Inside each of a boat's two keels we need a part that gives the underwater fittings something to screw into. That makes 200 a year.

Datum: the keel's centreline on the inside of its 5 mm ASA floor, y aft, zero at the front of the thruster's stator base, 30 mm behind the tip of its nose. The floor is flat for about 17 mm either side. All fittings come from below:

- thruster: M4 at x ±8, y −38 and 78
- skeg: M4 at x ±8, y −185 and −87
- cable connector: M16 × 1.5 at y −64, thread 20 mm long from the hull's outside
- drain plugs: M12 × 1.5 at y −210 and 96

A 6 mm bulkhead crosses from y −107 to −101. It straddles this part with a slot 24.4 mm wide and takes its position from it.

Worst load: 68 N aft on the skeg, 120 mm below the keel. The M4 holes must not be able to leak, and bilge water must reach the drains.

I use 15 mm ABS plate, milled to its outline and then drilled and tapped. A laser would melt and char ABS this thick, and the fumes are toxic. It bonds to the ASA floor over its whole face. The plate is 331 × 32 mm with round ends, which stays on the flat of the keel.

The eight M4 points are blind holes for melted-in inserts, 10 mm deep plus the drill point. That leaves 3.5 mm of solid plastic, so a loose screw opens no path into the boat. The grounding load gives 68 × 120 / 98 = 83 N per pair of skeg screws.

The connector's 20 mm thread passes the 5 mm floor and uses the plate's full 15 mm.

At each drain a 5 mm cross hole, 4 mm above the floor, lets water in from both sides of the plate. The plug closes it when screwed home.

Notches 4 mm deep on both edges leave a 24 mm neck for the bulkhead's slot. They are milled in from the edges with a 6 mm cutter, so their inner corners stay square and the bulkhead seats.

CAD program (build123d, mm):

```python
"""Thruster backing plate."""

from build123d import *

SIDES = (1, -1)  # port, starboard
INSERT_HOLE = 5  # for M4 heat-set inserts
PLAY = 0.2
BULKHEAD_T = 6
AFT_BULKHEAD = 73
KEY = 4
CONNECTOR_D = 16
DRAIN_D = 12
DRAIN_WAY = 5
DRAIN_WAY_Z = 4
THRUSTER_Y = 180
BACKING_W, BACKING_Y, BACKING_T, BACKING_BLIND = 32, (-224, 107), 15, 10  # blind inserts: no screw hole leads into the hull
CONNECTOR_Y, DRAINS = -64, [(0, -210), (0, 96)]  # one drain for the hold, one for the cabin
BRACKET_HOLES, SKEG_HOLES = ([(s * 8, y) for y in rows for s in SIDES] for rows in ((-38, 78), (-185, -87)))


def rod(d, z0, z1, at=((0, 0),), mode=Mode.ADD, on=Plane.XY):
    with Locations(on), Locations(*[(x, y, (z0 + z1) / 2) for x, y in at]):
        Cylinder(d / 2, abs(z1 - z0), mode=mode)


def bore(d, z0, z1, at=((0, 0),), on=Plane.XY):
    rod(d, z0, z1, at, Mode.SUBTRACT, on)


def block(xs, ys, zs, r=0, mode=Mode.ADD, on=Plane.XY):
    with BuildSketch(on.offset(zs[0])) as plan:
        with Locations((sum(xs) / 2, sum(ys) / 2)):
            RectangleRounded(xs[1] - xs[0], ys[1] - ys[0], r) if r else Rectangle(xs[1] - xs[0], ys[1] - ys[0])
    extrude(plan.sketch, zs[1] - zs[0], mode=mode)


def spun(*points, mode=Mode.ADD, on=Plane.XY):
    """A profile of (radius, z) corners, revolved."""
    with BuildSketch(Plane.XZ) as profile:
        with BuildLine():
            Polyline(*points, close=True)
        make_face()
    revolve(on * profile.sketch, Axis(on.origin, on.z_dir), mode=mode)


def blind(d, depth, places):
    """Drilled holes that end in the drill's point, along the z of each plane."""
    for on in places:
        spun((0, 0), (d / 2, 0), (d / 2, depth), (0, depth + 0.3 * d), mode=Mode.SUBTRACT, on=on)


def span(size, middle=0):
    return middle - size / 2, middle + size / 2


def level(x, y, z):
    return Plane((x, y, z))


def notches(width, y, length, thickness):
    for s in SIDES:
        block(span(2 * KEY, s * width / 2), (y - PLAY, y + length + PLAY), (0, thickness), mode=Mode.SUBTRACT)


with BuildPart() as plate:
    with BuildSketch():
        with Locations((0, sum(BACKING_Y) / 2)):
            SlotOverall(BACKING_Y[1] - BACKING_Y[0], BACKING_W, rotation=90)
    extrude(amount=BACKING_T)
    notches(BACKING_W, AFT_BULKHEAD - THRUSTER_Y, BULKHEAD_T, BACKING_T)
    blind(INSERT_HOLE, BACKING_BLIND, [level(x, y, 0) for x, y in BRACKET_HOLES + SKEG_HOLES])
    bore(CONNECTOR_D, 0, BACKING_T, [(0, CONNECTOR_Y)])
    bore(DRAIN_D, 0, BACKING_T, DRAINS)
    bore(DRAIN_WAY, *span(BACKING_W), [(y, DRAIN_WAY_Z) for _, y in DRAINS], Plane.YZ)  # the bilge runs in from both sides

result = plate.part
```
